Final gear on the middle axle of a six-wheeled toy robot, one each side, 60,000 a year.

- Lengths are measured outward from the inner wall's bearing face, in mm.
- Axle: 3 mm steel, knurled, with its inner end at −3.4. The gear must turn it with up to 53 mN m. Outside, the axle runs in a bearing of its own, which starts at 8.1.
- Inner wall: a 5.2 mm hole from −3.1 to 0, which is to carry this end of the axle. The overhung wheel can load it with 8 N.
- Mating gears: 18 teeth, module 0.5, 20°, on both sides at 15.5 from the axis, from 0.15 to 3.4. The reduction is 44 to 18.
- The larger wheels on those gears, from 3.4 to 5.2, pass 4.0 from the axle's centre.
- One more wheel of the gear train, from 5.8 to 7.6, passes 1.8 from the axle's centre.
- Outward thrust is taken by a fixed shoe at 2.95, between radii 3.2 and 4.4.

The gear sits at the very end of the axle, so it can also be the axle's inner bearing. Its hub runs on through the wall as a 5 mm journal, and acetal turns in the plain hole without a bush. At 8 N over 5 × 3.1 mm the pressure is only 0.5 MPa.

The 44 teeth are 2.2 mm wide, from 0.6 to 2.8 mm. The full 53 mN m puts 4.8 N on them at the 11 mm pitch radius. A 7 mm collar leaves 0.15 mm to the wall, and the gear's outer face leaves the same to the shoe.

The axle is pressed into a blind 2.94 mm bore until it meets the floor, 8.4 mm deep, so its place needs no gauge. Much of that length comes from the journal. The rest is the gear itself and an outer hub of 5.6 mm, which stays 1.2 mm clear of the wheels passing at 4.0 mm and ends at 5.0, 0.8 mm short of the wheel that passes at 1.8 mm. Moulded from the closed end, teeth, bore and journal come out in line.

The part in build123d (millimetres):

```python
"""Green gear."""

from functools import cache
from math import acos, atan2, cos, degrees, pi, radians, sin, tan
from build123d import *

DRAFT = 0.7
LEAD_IN = 0.3
MODULE = 0.5
PRESSURE = radians(20)
THINNING, PINION_THINNING = 0.06, 0.02  # the backlash comes mostly off the wheels
AXLE_TEETH = 44
SMALL_TEETH = 10
AXLE_D = 3
GREEN_FACE = (25, 27.2)
BEARING_FACE, END_FLOAT = 24.4, 0.15  # the inner plate's bosses; each gear's room to its thrust faces
GEAR_START = BEARING_FACE + END_FLOAT
GREEN_HUB, GREEN_JOURNAL = (5.6, 29.4), (5, 20)  # diameter and end
AXLE_START = {"middle": GREEN_JOURNAL[1] + 1, "end": -9.2}


def polar(r, angle, about=(0, 0)):
    return about[0] + r * cos(radians(angle)), about[1] + r * sin(radians(angle))


def outline(corners, inset=0.0, z=0.0):
    """A flat sketch through corners (x, y) or (x, y, radius), moved in by inset."""
    points = [Vector(c[0], c[1], z) for c in corners]
    hand = 1 if sum(a.cross(b).Z for a, b in zip(points, points[1:] + points[:1])) > 0 else -1
    turns = []
    for k, c in enumerate(corners):
        come, go = (points[k] - points[k - 1]).normalized(), (points[(k + 1) % len(points)] - points[k]).normalized()
        turn = atan2(come.cross(go).Z, come.dot(go)) * hand
        inward = Vector(-(come + go).Y, (come + go).X).normalized() * hand
        corner = points[k] + inward * (inset / cos(turn / 2))
        r = max(c[2] - inset * (1 if turn > 0 else -1), 0.05) if len(c) > 2 and c[2] else 0
        leg, bulge = r * tan(abs(turn) / 2), r * (1 / cos(turn / 2) - 1) * (1 if turn > 0 else -1)
        turns.append((corner - come * leg, corner + inward * bulge, corner + go * leg, r))
    edges = []
    for (start, middle, end, r), following in zip(turns, turns[1:] + turns[:1]):
        if r:
            edges.append(Edge.make_three_point_arc(start, middle, end))
        if (following[0] - end).length > 1e-6:
            edges.append(Edge.make_line(end, following[0]))
    return Face(Wire(edges))


def pin(at, d, z0, z1, draft=DRAFT, end_d=None, on=Plane.XY):
    """A round boss or hole from z0 to z1, narrowing toward z1 by the draft or to end_d."""
    length, base = abs(z1 - z0), Plane((at[0], at[1], z0), x_dir=(1, 0, 0), z_dir=(0, 0, z1 - z0))
    end_d = d - 2 * length * tan(radians(draft)) if end_d is None else end_d
    return on * (Solid.make_cylinder(d / 2, length, base) if end_d == d else Solid.make_cone(d / 2, end_d / 2, length, base))


def hole(at, d, z0, z1, draft=0.0, on=Plane.XY, lead=LEAD_IN):
    """A hole with a lead-in at its mouth z0."""
    way = 1 if z1 > z0 else -1
    profile = [(0, z0), (d / 2 + lead, z0), (d / 2, z0 + way * lead), (d / 2 - abs(z1 - z0) * tan(radians(draft)), z1), (0, z1)]
    return on * (Pos(*at) * turned(profile))


def peg(at, d, z0, z1):
    """A dowel from z0, with a lead-in at its end z1."""
    way = 1 if z1 > z0 else -1
    return Pos(*at) * turned([(0, z0), (d / 2, z0), (d / 2, z1 - way * LEAD_IN), (d / 2 - LEAD_IN, z1), (0, z1)])


def turned(profile, angle=360):
    """A profile of (r, z) or (r, z, radius) revolved about z."""
    return Solid.revolve(Plane.XZ * outline(profile), angle, Axis.Z)


def grow(*features):
    add(list(features))


def cut(*features):
    add(list(features), mode=Mode.SUBTRACT)


def toothed(count, module, shift=0.0, z=0.0, phase=0.0, sector=None, pressure=PRESSURE, thinning=None, root_r=0.0):
    """Involute teeth, one centred on phase; sector (from, to) keeps only those between two angles; root_r rounds their roots."""
    pitch_r, thinning = module * count / 2, thinning or (PINION_THINNING if count <= SMALL_TEETH else THINNING)
    base, root = pitch_r * cos(pressure), pitch_r + module * (shift - 1.25)
    tip = pitch_r + module * (shift + (0.9 if count < SMALL_TEETH else 1))
    involute = lambda a: tan(a) - a
    half = lambda r: degrees((module * (pi / 2 + 2 * shift * tan(pressure)) - thinning) / (2 * pitch_r) + involute(pressure) - involute(acos(min(base / r, 1))))
    foot = max(base, root) if count < 20 else root
    spot = lambda r, a: Vector(*polar(r, a), z)
    middles = [phase + 360 * k / count for k in range(-count, 2 * count)]
    middles = [a for a in middles if sector[0] <= a <= sector[1]] if sector else middles[count:2 * count]
    edges = []
    for a in middles:
        flank = [root, foot, (foot + tip) / 2, tip]
        rise, fall = ([spot(r, a + side * half(r)) for r in flank] for side in (-1, 1))
        radial = foot > root + 0.02
        tooth = [Edge.make_three_point_arc(rise[radial], *rise[2:]), Edge.make_line(rise[3], fall[3]), Edge.make_three_point_arc(fall[3], fall[2], fall[radial])]
        edges += [Edge.make_line(*rise[:2]), *tooth, Edge.make_line(fall[1], fall[0])] if radial else tooth
        if sector and a == middles[-1]:
            edges.append(Edge.make_three_point_arc(fall[0], spot(root, (a + middles[0]) / 2 + 180), spot(root, middles[0] - half(root))))
        else:
            edges.append(Edge.make_line(fall[0], spot(root, a + 360 / count - half(root))))
    face = Face(Wire(edges))
    roots = [v for v in face.vertices() if Vector(v.X, v.Y).length < root + 0.01]
    return face.fillet_2d(root_r, roots) if root_r else face


def teeth(count, z0, z1, shift=0.0, module=MODULE, **more):
    extrude(toothed(count, module, shift, z0, **more), amount=z1 - z0, dir=(0, 0, 1))


O = (0, 0)


@cache
def make_green_gear():
    """The axle is pressed in to the floor of the bore; the closed end is the inner journal.
    z runs outward from the robot's centre plane; the inner wall's bearing face is at z = 24.4."""
    d, end = GREEN_JOURNAL
    with BuildPart() as part:
        teeth(AXLE_TEETH, *GREEN_FACE)
        grow(pin(O, GREEN_HUB[0], GREEN_FACE[1], GREEN_HUB[1], 0), pin(O, d + 2, GREEN_FACE[0], GEAR_START, 0), peg(O, d, GEAR_START, end))
        cut(hole(O, AXLE_D - 0.06, GREEN_HUB[1], AXLE_START["middle"]))
    return part.part


result = make_green_gear()
```
